- Lower end fitting of an air spring: it closes the rubber bellows, joins it to a hollow leg and holds the travel stops.
- Datum: the leg cap's top face. The cap has an M60 x 2 thread, 17 mm deep, that opens below into a 62 mm bore, and an O-ring recess 71 mm across.
- Bellows: neck bore 72 mm; its bead rests 8 mm above the datum. A clamp ring with a 130 mm recess surrounds it, with six M5 threads on a 114 mm circle.
- An M48 x 2 orifice disc, 7 mm thick, fits below and meters the air from the leg.
- Upper stop: a 16 mm sleeve with a 36 mm head. The head's top is 59 mm up at float and must stop after rising 9 mm.
- Lower stop: a rubber ring, 66 x 30 x 10 mm. The moving face is 98 mm up at float and must meet the ring after falling 10 mm.
- The sleeve sways 5 mm each way.
- Loads: 6.3 kN up, 2.7 kN down; dry air at 6 bar.
- Made 1,200 times a year.

Almost everything here is coaxial, so I turn it from 6061-T6 bar. The rubber ring must start at 98 - 10 - 10 = 78 mm, so a tower rises to that height. Its 73.6 mm diameter is 1.6 mm over the neck bore, which backs the rubber firmly.

The upper stop is an inward lip, from 68 to 78 mm. Its 26 mm hole gives the sleeve its 5 mm of sway, and the 46 mm bore below gives the head the same. Under 6.3 kN the lip bends at about 20 MPa.

When the spring rests on its rubber ring, the lip's hole is covered. An 8 mm hole through the tower's side, 39 mm up, then lets air into the bellows so that it can lift.

The 129.85 mm land centres the clamp ring. Six countersunk screws leave the underside flat for the O-ring. Below it, an M60 x 2 stud with a thread relief joins the cap.

The part in FreeCAD (millimetres):

```python
"""Bead plate."""

import math

import FreeCAD as App
import Part
from FreeCAD import Vector

FINE_PITCH = 2
RELIEF_W = 4
SPRING_H = 120
NECK_D = 80
RUBBER_T = 4
LAND_D = 130
LAND_H = 8
LAND_PLAY = 0.15
CLAMP_CIRCLE = 114
CLAMP_SCREWS = 6
CLAMP_SCREW = 5
CLAMP_SINK_D = 11.6
SPIGOT_D, SPIGOT_H, SPIGOT_LEAD = NECK_D - 2 * RUBBER_T + 1.6, 22, 2  # tight in the neck
FALL = 10
STUD_D = 60
STUD_H = 18
TOWER_BORE = 46
LIP_HOLE = 26
LIP_T = 10
BREATHER_D = 8
BUMPER_T = 10
TOWER_H = SPRING_H - SPIGOT_H - FALL - BUMPER_T
JET_THREAD = 48
JET_T = 7
CLEARANCE = {3: 3.4, 5: 5.8, 6: 6.6}


def rod(d, low, high):
    return Part.makeCylinder(d / 2, high - low, Vector(0, 0, low))


def rims(part, *places):
    """The circular edges at these (diameter, height) pairs."""
    return [e for e in part.Edges if isinstance(e.Curve, Part.Circle) for d, z in places if abs(2 * e.Curve.Radius - d) < 0.01 and (e.Curve.Center - Vector(0, 0, z)).Length < 0.01]


def bead_seat(top):
    """The land under a bead, the spigot inside it, and the holes of the collar's screws."""
    land = rod(LAND_D - LAND_PLAY, 0, LAND_H)
    spigot = rod(SPIGOT_D, 0, top)
    spigot = spigot.makeChamfer(SPIGOT_LEAD, rims(spigot, (SPIGOT_D, top)))
    seat = land.fuse(spigot)
    hole = rod(CLEARANCE[CLAMP_SCREW], 0, LAND_H)
    sink = Part.makeCone(CLAMP_SINK_D / 2, 0, CLAMP_SINK_D / 2)
    screw = hole.fuse(sink)
    for i in range(CLAMP_SCREWS):
        a = 2 * math.pi * i / CLAMP_SCREWS
        seat = seat.cut(screw.translated(Vector(math.cos(a), math.sin(a), 0) * (CLAMP_CIRCLE / 2)))
    return seat


plate = bead_seat(TOWER_H)
relief = rod(STUD_D - 1.5 * FINE_PITCH, -RELIEF_W, 0)
stud = rod(STUD_D, -STUD_H, -RELIEF_W)
stud = stud.makeChamfer(FINE_PITCH, rims(stud, (STUD_D, -STUD_H)))
plate = plate.multiFuse([relief, stud]).removeSplitter()
plate = plate.cut(rod(TOWER_BORE, -STUD_H, TOWER_H - LIP_T))
plate = plate.cut(rod(LIP_HOLE, 0, TOWER_H))
plate = plate.cut(rod(JET_THREAD, -STUD_H, JET_T - STUD_H + 2 * FINE_PITCH))
plate = plate.cut(Part.makeCylinder(BREATHER_D / 2, SPIGOT_D, Vector(0, 0, TOWER_H / 2), Vector(1, 0, 0)))

result = plate.removeSplitter()
Part.show(result)
```
